The front cover of a benchtop centrifuge shields a live circuit board and holds the control panel, whose keys are pressed with up to 5 N. In mm from the spindle (x forward, y right) and the bench (z up), it closes against a steel bulkhead at x 294, from y -282.5 to 282.5, which offers two tabs, 6 x 3 mm, hanging from z 20 to 16 at y ±215, and holes for 4.8 mm screws from behind at y ±262, z 314. The panel, 482 x 75.5 mm, leans back by 32° from its lower edge at x 362, z 249, with M3 studs 231 mm either side, 22 and 54 mm up the slope, and a 443 x 58 mm board behind it; a rubber lip presses on the cover's top at x 300, z 314; the shut lid reaches forward to x 288 at z 297 and x 300 at z 329, and between y ±241.5 it overhangs the cover down to z 320; cooling air must enter at the foot; and 2,000 flame-retardant covers a year must stand wiping with 70% ethanol.

A panel seat, fixings and air inlets in one flame-retardant shell call for injection moulding, here in ABS V0 with 3 mm walls. Its resistance to ethanol is to be tested. The tool opens forward, so the side walls lean by 0.6°. The raised field below the panel must release too: its lower edge stands up to 2 mm proud toward both ends, and square to the leaning front it would hook 0.3 mm behind the tool, inside and out. That edge is therefore turned by 10.4°, to rise 1° toward the front, and the field's two ends, which would otherwise lie parallel to the pull, lean by 1°.

At the foot, two tongues 24 mm wide reach under the bulkhead, and their 8 mm holes hook over its tabs. Two bosses at the top then take the only screws, which are reached under the open lid.

The panel lies in a sloping recess. An opening about 450 mm wide lets its board through and leaves a 19 mm ledge at each end for the studs, 16 mm of it under the panel.

Nine air notches, 8 mm wide, run 19 mm forward from the rear rim. As they are open at the rim, the tool forms them without slides. The stud holes and hook holes do not point along the tool's pull, so they are drilled afterwards.

CAD program (CadQuery, mm):

```python
"""Wide cover."""

from math import cos, radians, sin, sqrt, tan
import cadquery as cq

CLEAR = {3: 3.4, 4: 4.5, 5: 5.5, 6: 6.6, 8: 9}  # ISO 273 medium
WALL, DRAFT, BOSS_D, PILOT_D = 3, 1, 8.5, 3.9  # mouldings
HALF = 282.5
SEAM = 294
WIDE_SCREWS = [(SEAM, y, 314) for y in (-262, 262)]  # reached under the open lid
COVER_TABS = (-215, 215)  # the wide cover's foot hooks over these tabs of the bulkhead
COVER_FOOT, RECESS = 16, 243
COVER_VENTS = [(-175 + 16 * i, COVER_FOOT) for i in range(9)]
SLANT = [(SEAM, 299), (SEAM + 16, 339)]  # the upper rim slants forward, clear of the lid
PANEL = cq.Plane(origin=(362, 0, 249), xDir=(0, 1, 0), normal=(cos(radians(32)), 0, sin(radians(32))))
PANEL_H = 76
PANEL_STUDS = [(x, y) for x in (-231, 231) for y in (22, 54)]

NOSE = [(280, COVER_FOOT - 0.3), (320, COVER_FOOT + 0.5), (321, 31), (331, 32), (374.5, 296), (280, 340)]
NOSE_R = 104  # at the foremost corner


def rounded(size, r, centres=((0, 0),)):
    return cq.Sketch().push(centres).rect(*size).reset().vertices().fillet(r).reset()


def side_prism(corners, y0, y1, grow=0):
    """Extrudes an outline in (x, z), offset by grow, from y0 to y1."""
    profile = cq.Workplane("XZ", origin=(0, y1, 0)).polyline(corners).close()
    if grow:
        profile = profile.offset2D(grow, "intersection")
    return profile.extrude(y1 - y0)


def plan_prism(corners):
    return cq.Workplane("XY").polyline(corners).close().extrude(400)


def nose_form(inset=0):
    """A front cover as a solid; with an inset, the room in it."""
    lean = 100 * tan(radians(0.6))
    edge = HALF - inset
    return (
        side_prism(NOSE, -HALF - 1, HALF + 1, -inset)
        .edges("|Y and >X")
        .fillet(NOSE_R - inset)
        .intersect(plan_prism([(SEAM, -edge), (SEAM + 100, -edge + lean), (SEAM + 100, edge - lean), (SEAM, edge)]))
        .edges()
        .filter(lambda e: e.BoundingBox().ylen < 2 and e.Center().x > SEAM + 1 and e.Center().z > 40)
        .fillet(4 - inset)
    )


def console_form(inset=0):
    """The wide cover as a solid, with its bowed field and the recess for the controls."""
    (x0, z0), (x1, z1) = NOSE[3:5]
    slope = cq.Plane(origin=(x0, 0, z0), xDir=(0, 1, 0), normal=(x1 - x0, 0, z1 - z0))
    foot, top, half = PANEL.origin, PANEL.toWorldCoords((0, PANEL_H)), RECESS - 1 - inset
    edge = RECESS + inset
    recess = side_prism(
        [(280, top.z + 0.8), (top.x, top.z), (foot.x, foot.z), (390, foot.z - 12), (390, 360), (280, 360)],
        -HALF,
        HALF,
        inset,
    ).intersect(plan_prism([(280, -edge), (390, -edge - 2), (390, edge + 2), (280, edge)]))
    bow, draft = 8000 - sqrt(8000**2 - half**2), tan(radians(DRAFT))
    back = half + (22 - inset) * draft  # the field's ends lean, to release from the tool
    above = side_prism([(300, 63 + inset), (400, 63 + inset + 100 * draft), (400, 300), (300, 300)], -HALF, HALF)
    field = (
        cq.Workplane(slope)
        .workplane(offset=25 + inset)
        .moveTo(half, inset - 2)
        .lineTo(back, 20)
        .lineTo(-back, 20)
        .lineTo(-half, inset - 2)
        .threePointArc((0, inset - 2 + bow), (half, inset - 2))
        .close()
        .extrude(224 - 25 - inset)
        .intersect(above)  # its lower edge rises toward the front, to release as well
    )
    return nose_form(inset).union(field).cut(recess)


def behind_covers():
    """All that lies behind the cover's rim."""
    return side_prism([(200, -50), (SEAM, -50), *SLANT, (SLANT[1][0], 420), (200, 420)], -400, 600)


def bosses(starts, length, within):
    """The room within a moulding, less drafted screw bosses that run into its wall."""
    way = cq.Vector(1, 0, 0)
    for p in starts:
        start = cq.Vector(*p)
        post = cq.Solid.makeCone(BOSS_D / 2, BOSS_D / 2 + length * tan(radians(0.6)), length, start, way)
        pilot = cq.Solid.makeCone(
            PILOT_D / 2 + 0.1, PILOT_D / 2 + 0.1 - length * tan(radians(0.55)), length, start, way
        )
        within = within.cut(cq.Workplane(obj=post).cut(cq.Workplane(obj=pilot)))
    return within


def wide_moulding():
    room = bosses(WIDE_SCREWS, 50, console_form(WALL).union(behind_covers()))
    low, high = (PANEL.toWorldCoords((0, v)).z for v in (2, PANEL_H - 6))
    window = (
        cq.Workplane("YZ", origin=(318, 0, (low + high) / 2 + 0.5))
        .placeSketch(rounded((451, high - low + 1), 3))
        .extrude(363 - 318, taper=DRAFT)
    )
    vents = (
        cq.Workplane("YZ", origin=(SEAM, 0, 0))
        .placeSketch(rounded((8, 14), 1, COVER_VENTS))
        .extrude(19, taper=DRAFT)
    )
    tabs = (
        cq.Workplane(cq.Plane(origin=(SEAM, 0, COVER_FOOT + WALL / 2), xDir=(0, 1, 0), normal=(-1, 0, 0)))
        .placeSketch(rounded((24, WALL - 0.2), 0.5, [(y, 0) for y in COVER_TABS]))
        .extrude(10, taper=DRAFT)
    )
    return console_form().cut(room).cut(window).cut(vents).union(tabs)


stud_holes = cq.Workplane(PANEL).pushPoints(PANEL_STUDS).circle(CLEAR[3] / 2).extrude(-WALL)
tab_holes = (
    cq.Workplane("XY", origin=(SEAM - 0.7, 0, COVER_FOOT - 1))
    .pushPoints([(0, y) for y in COVER_TABS])
    .circle(8 / 2)
    .extrude(2 * WALL)
)

result = wide_moulding().cut(stud_holes).cut(tab_holes)
```
